When a robot's turntable overruns at full speed, a sliding stop runs into the end of its track, and pairs of these parts between slider and end wall must absorb the blow once and then be replaced. Each sits in a round seat of 32 mm diameter and 6 mm depth in the slider and stands out 78 mm from it; its partner's axis is 40 mm away, and the track round the pair is 84.4 mm wide and 42.4 high, with both axes at mid-height. Each must take 3.3 kJ within 55 mm at a nearly even force, in an unheated track into which water may drip, and 1,200 are needed a year.

An even force over 55 mm means 3,300 / 0.055 = 60 kN. A tube that folds up ring by ring gives that; rubber or a spring would throw the turntable back.

Drawn S235 tube of 31.75 x 2.38 mm is a stock size that fits the seat. Its wall has a section of 220 mm², so 60 kN is 273 N/mm², a little above the steel's yield. Mild steel also folds without splitting, and a coat of zinc keeps rust off it.

The piece is 84 mm long: 6 in the seat and 78 free. After 55 mm of crushing, 23 mm remain for the folded metal. A 1.5 mm chamfer round the free end weakens it there, so that the first fold starts at that end and the peak force stays lower.

The lathe chamfers and parts it in one clamping. The folds have only 5 mm to the track's floor and cover, and 8 mm between the two tubes, so a crush test in a real track must show that they form freely.

CAD program (FreeCAD, mm):

```python
"""Crush tube. The chamfer at its free end starts the first fold. After a crash the slide is changed with its four tubes."""

import FreeCAD as App
import Part
from FreeCAD import Vector

EASE = 0.4
CRUSH_TUBE = (31.75, 2.38125, 78)
CRUSH_SEAT = (32, 6)

outer = CRUSH_TUBE[0] / 2
inner = outer - CRUSH_TUBE[1]
bottom, top = -CRUSH_SEAT[1], CRUSH_TUBE[2]

CRUSH_PROFILE = [
    Vector(inner, 0, bottom),
    Vector(outer - EASE, 0, bottom),
    Vector(outer, 0, bottom + EASE),
    Vector(outer, 0, top - 1.5),
    Vector(outer - 1.5, 0, top),
    Vector(inner, 0, top),
]

profile = Part.Face(Part.makePolygon(CRUSH_PROFILE + CRUSH_PROFILE[:1]))
tube = profile.revolve(Vector(0, 0, 0), Vector(0, 0, 1), 360)

result = tube
Part.show(result)
```
